Under a seat that slides on a sloping post, this part drops into a toothed plastic track and holds the sitter up. It must not let go while anyone sits there.

Datum: the axis of the lever hub, a steel tube 25 mm in diameter that the part is fixed to. The working corner of the tooth lies 54.5 mm from the axis towards the post and 52.4 mm down along it. From that corner a ledge runs out square to the post, 6 mm deep, and a floor runs up along it for 10 mm, followed by a 45° ramp. The teeth are acetal, 60 mm wide.

A 1,500 N sitter presses with 1,427 N down the post. The hub turns about 12° to free the part, and the seat can first be raised 6 mm. We build 300 machines a year, with one each.

Seen from the hub, the tooth's corner lies almost exactly at 45°, so I make the pawl a straight strut on that line. The load then runs along it into the hub: 1,427/cos 45° = 2.0 kN. To get out, the nose must swing down as well as away from the post, and the ledge is in its way. The seat has to rise first, so the sitter's weight keeps it shut.

The plastic sets the width. At 56 mm, on a ledge 6 mm deep, the pressure is 1,427 / (56 × 6) = 4.2 MPa. The slant presses the nose as hard against the floor, where its face is only 3.54 mm high: 1,427 / (56 × 3.54) = 7.2 MPa, which is still low for acetal. The steel, 8 mm thick, sees under 5 MPa.

It is sawn from bright S235 flat bar, which welds to the hub. The nose is milled with two faces at right angles, a long one for the ledge and a short one for the floor, so it beds on faces and not on an edge. It reaches 75.6 mm from the axis.

The model, in CadQuery:

```python
"""Pawl. The hub's axis is y; x runs along the strut, 45° down towards the post, and z points up towards the post.

LEVER and TOOTH_ROOT are places in a side view instead: x square to the post, from its middle, and y up along it.
"""

import math

import cadquery as cq

X = cq.Vector(1, 0, 0)


def ray(length, angle):
    a = math.radians(angle)
    return cq.Vector(length * math.cos(a), length * math.sin(a), 0)


def meet(p, angle_p, q, angle_q):
    """Where two lines of the XY plane cross."""
    across = ray(1, angle_q + 90)
    return p + ray((q - p).dot(across) / ray(1, angle_p).dot(across), angle_p)


TUBE_H = 50
FLANGE_T = 8
TRACK_T = 14.5
TOOTH_DEEP = 6
LEVER = cq.Vector(-88, -32, 0)
HUB_D = 25
PAWL_W = 56
PAWL_ANGLE = -45
PAWL_NOSE = 2.5
TOOTH_ROOT = meet(LEVER + ray(FLANGE_T / 2 - PAWL_NOSE, PAWL_ANGLE + 90), PAWL_ANGLE, X * (TOOTH_DEEP - TRACK_T - TUBE_H / 2), 90)
PAWL_REACH = (TOOTH_ROOT - LEVER).dot(ray(1, PAWL_ANGLE))

top = FLANGE_T / 2
pawl = (
    cq.Workplane("XZ")
    # the nose has a face for the tooth's ledge and one for its floor
    .polyline([
        (HUB_D / 2, -top),
        (PAWL_REACH - FLANGE_T + PAWL_NOSE, -top),
        (PAWL_REACH, top - PAWL_NOSE),
        (PAWL_REACH - PAWL_NOSE, top),
        (HUB_D / 2, top),
    ])
    .close()
    .extrude(PAWL_W / 2, both=True)
)

result = pawl
```
